Settings on a breaker's trip unit are made with small slide switches behind a panel. Positions are in mm from the panel recess's lower left corner (across, up); depths from the surrounding face.
- Recess: 103.2 x 64.2, corner radius 2, 1 deep, with a ledge 2.6 wide round an opening. The surround is polycarbonate, and the panel is welded to the ledge ultrasonically.
- Switches, 2.54 a way, sliders sweeping 4 high. At 47 up: three-way at 8, 75 and 94; two-way at 18; four-way at 35 and 55. At 21 up: three-way at 10 and 75; four-way at 35.
- Switch bodies end 1.2 deep; sliders stand 0.8 proud.
- Test button, 6 across, at (94, 26), 2 proud. Socket, 7.6 x 3, at (94, 15). Lamp, 4 across, at (96, 6), 1.5 proud.
- A clear cover passes 5.7 in front.
- Settings mustn't shift by a brush of the hand. Flame-retardant; 1,500 a year.

Depth decides this panel. Its back lies on the ledge, 1 mm deep and 0.2 mm clear of the switch bodies. A 2 mm floor then puts its face 1 mm proud of the surround. The sliders stand 0.8 mm proud, so they end 0.2 mm below the panel's face: a screwdriver's tip moves them, a passing hand doesn't.

A rim 1.8 mm wide stands 1 mm higher. The test button ends level with it and the lamp 0.5 mm below, so a flat thing laid across the rim presses neither, and 3.7 mm remains to the clear cover. With that cover off, a fingertip can still press the button.

The plate is 103 x 64 mm, 0.1 mm clear of the recess on each side. Each switch window is 0.8 mm wider than its ways and 5.4 mm high, which leaves 0.7 mm above and below the sliders' sweep. The board's position can't vary by so much: the button and the socket have 0.2 mm all round and the lamp 0.15 mm, so the surround must be centred on these three before it is screwed down.

Twelve openings and a rim at 1,500 a year make it a moulding, in V0 polycarbonate.

A flat back wouldn't weld reliably to the ledge, so the back has an energy director: a ridge 0.5 mm high with a 60° tip, running all round 1.25 mm from the plate's edge. Melted, it spreads to a film of about 0.06 mm, so the depths above still hold.

The part in CadQuery (millimetres):

```python
"""Trip panel. The setting panel, with a raised rim and, on its back, a ridge for the ultrasonic weld.

x runs across, z up and -y out of the panel's face, all from the breaker's origin. The plate's lower left corner
is at x = -82, z = 293, which is 0.1 inside the recess's corner; the surrounding face is at y = -50.
"""

import cadquery as cq

TRIP_FACE = -50
TRIP_PANEL = (-82, 21, 293, 357)
DIP_SWITCHES = [(-74, 340, 3), (-64, 340, 2), (-47, 340, 4), (-27, 340, 4), (-7, 340, 3), (12, 340, 3),
                (-72, 314, 3), (-47, 314, 4), (-7, 314, 3)]  # x, z, ways
TEST_BUTTON, TEST_PORT, TRIP_LAMP = (12, 319), (12, 308), (14, 299)
DIP_PITCH = 2.54
RIDGE_H, RIDGE_INSET = 0.5, 1.25  # of the energy director: its height, and its tip's distance from the plate's edge


def window(centre, width, height, start, end, radius=0):
    """A rectangular prism in (x, z), drawn out from y = start towards -y."""
    body = (
        cq.Workplane("XZ", origin=(0, start, 0))
        .moveTo(*centre)
        .rect(width, height)
        .extrude(start - end)
    )
    return body.edges("|Y").fillet(radius) if radius else body


def frustum(centre, size, end_size, start, end):
    """A rectangular block in (x, z) whose size changes evenly from y = start to y = end."""
    return (
        cq.Workplane("XZ", origin=(0, start, 0))
        .moveTo(*centre)
        .rect(*size)
        .workplane(offset=start - end)
        .moveTo(*centre)
        .rect(*end_size)
        .loft(ruled=True)
    )


x0, x1, z0, z1 = TRIP_PANEL
centre = ((x0 + x1) / 2, (z0 + z1) / 2)
back, floor, front = TRIP_FACE + 1, TRIP_FACE - 1, TRIP_FACE - 2

part = window(centre, x1 - x0, z1 - z0, back, front, 2)
part = part.cut(window(centre, x1 - x0 - 2 * 1.8, z1 - z0 - 2 * 1.8, floor, front, 1))

for x, z, ways in DIP_SWITCHES:
    part = part.cut(window((x, z), DIP_PITCH * ways + 0.8, 5.4, back, front))

part = part.cut(window(TEST_PORT, 8, 3.4, back, front, 1))

round_holes = (
    cq.Workplane("XZ", origin=(0, back, 0))
    .moveTo(*TEST_BUTTON).circle(6.4 / 2)
    .moveTo(*TRIP_LAMP).circle(4.3 / 2)
    .extrude(back - front)
)
part = part.cut(round_holes)

# The energy director: a narrowing frustum less a widening one. Their sides cross at the ridge's tip.
half_foot = RIDGE_H / 3**0.5  # for a tip of 60 degrees
outer, inner = [(x1 - x0 - 2 * inset, z1 - z0 - 2 * inset) for inset in (RIDGE_INSET - half_foot, RIDGE_INSET + half_foot)]
beyond = back + 2 * RIDGE_H
ridge = frustum(centre, outer, inner, back, beyond).cut(frustum(centre, inner, outer, back, beyond))
part = part.union(ridge)

result = part
```
